We read a servo's output angle with a magnet that turns above a Hall chip. The carrier holds that magnet and turns with the output gear, endlessly, at 60 rpm. When a user lifts the gear off, the carrier must stay behind and never drop onto the chip.

Heights from the magnet's lower face:
- chip at -0.85;
- magnet 6 mm across, 2.5 high;
- case deck from 4.0, with a round hole on the axis up to the top of a boss at 11.8. The hole narrows from 3.6 to 3.46 mm;
- gear slot 2.9 x 1.8 mm, from 12.85 to 15.25.

Two posts beside the magnet stand 8.3 mm apart. The carrier goes in from below. Play in the drive would show as angle error. The yearly need is 30,000.

The carrier needs springs and must not disturb the magnet's field, so it is injection moulded in PA6.

A cup 7.8 mm across passes between the posts and holds the magnet in a 6.1 mm pocket for glue. From it a 3.3 mm stem goes up through the deck.

A 1.2 mm slit splits the stem into two legs. Each has a barb; across both they measure 4.1 mm. On the way through the hole each leg bends in by 0.34 mm, as the barb's corners need. The leg's outer face lies 0.62 mm from the centroid of its section, so the strain is about 3 x 0.62 x 0.34 / 6.5² = 1.5%, which PA6 takes. The barbs then catch on the boss 0.1 mm below the nominal height and keep the magnet off the chip.

The legs run on as a tang, 3.2 mm long in plan, for the 2.9 mm slot. Each is pressed in by 0.15 mm, which takes up the play in the drive, yet the gear still pulls off upward. Chamfers on the tip help it find the slot.

The model, in OpenSCAD:

```openscad
/*
Magnet carrier. The magnet's lower face is at z = 0.

BEARING_BOSS_TOP and the constants that end in _Z count from the underside of the servo's bottom cover, 19 below that face.
*/

$fn = 96;
eps = 0.01;

FIT = 0.05;  // play a side round the magnet, for glue
LEAD_IN = 0.3;
BREAK = 0.1;  // edge break
LOWER_BEARING = [6, 13, 3.5, 1];  // ball bearing under the gear's slot: bore, outside, width, thickness of a ring
LOWER_BEARING_Z = 28.1;
RING_RELIEF = 0.25;
SLOT_L = 2.9;
SLOT_W = 1.8;
BEARING_BOSS_TOP = 30.8;
SLOT_Z = LOWER_BEARING_Z + LOWER_BEARING[2] + RING_RELIEF;
MAGNET_D = 6;
MAGNET_H = 2.5;
MAGNET_Z = 19;
CUP_D = 7.8;
CUP_H = 3.5;
STEM_D = 3.3;
// parts the stem into two springy legs
SLIT_W = 1.2;
SLIT_Z = 24.4;
// the barbs hang on the boss, and keep the magnet off the chip
BARB_D = 4.1;
BARB_W = 1.4;
BARB_LAND = 0.2;
CARRIER_PLAY = 0.1;
// the tang slides in the gear's slot, which bends each leg in by this much
TANG_L = 2.2;
TANG_SPRING = 0.15;

barb_z = BEARING_BOSS_TOP + CARRIER_PLAY - MAGNET_Z;
stem_top = SLOT_Z - CARRIER_PLAY - MAGNET_Z;
slit_z = SLIT_Z - MAGNET_Z;
cup_r = CUP_D / 2;
stem_r = STEM_D / 2;
barb_r = BARB_D / 2;

// Slot along x, by its overall length and width.
module slot(l, w) {
    hull()
        for (side = [-1, 1])
            translate([side * (l - w) / 2, 0])
                circle(d = w);
}

// Blind round seat, open at z = 0, with a lead-in at its mouth.
module seat(d, floor_z, lead_in = LEAD_IN) {
    rotate_extrude()
        polygon([
            [0, -eps],
            [d / 2 + lead_in, -eps],
            [d / 2 + lead_in, 0],
            [d / 2, lead_in],
            [d / 2, floor_z],
            [0, floor_z]
        ]);
}

module barbs() {
    intersection() {
        rotate_extrude()
            polygon([
                [0, barb_z],
                [barb_r, barb_z],
                [barb_r, barb_z + BARB_LAND],
                [stem_r - BREAK, stem_top],
                [0, stem_top]
            ]);
        cube([CUP_D, BARB_W, 2 * stem_top + 2 * eps], center = true);
    }
}

module stem_and_cup() {
    rotate_extrude()
        polygon([
            [0, 0],
            [cup_r, 0],
            [cup_r, CUP_H - BREAK],
            [stem_r + LEAD_IN, CUP_H],
            [stem_r, CUP_H + LEAD_IN],
            [stem_r, stem_top],
            [0, stem_top]
        ]);
}

module tang() {
    l = SLOT_L + 2 * TANG_SPRING;
    translate([0, 0, stem_top - eps])
        hull() {
            linear_extrude(TANG_L - LEAD_IN + eps)
                slot(l, SLOT_W);
            linear_extrude(TANG_L + eps)
                slot(l - 2 * LEAD_IN, SLOT_W - 2 * LEAD_IN);
        }
}

// The slit between the legs
module slit() {
    rotate([90, 0, 0])
        linear_extrude(2 * STEM_D, center = true)
            translate([0, stem_top + TANG_L])
                rotate(90)
                    slot(2 * (stem_top + TANG_L - slit_z), SLIT_W);
}

difference() {
    union() {
        barbs();
        stem_and_cup();
        tang();
    }
    slit();
    seat(MAGNET_D + 2 * FIT, MAGNET_H, LEAD_IN / 2);
}
```
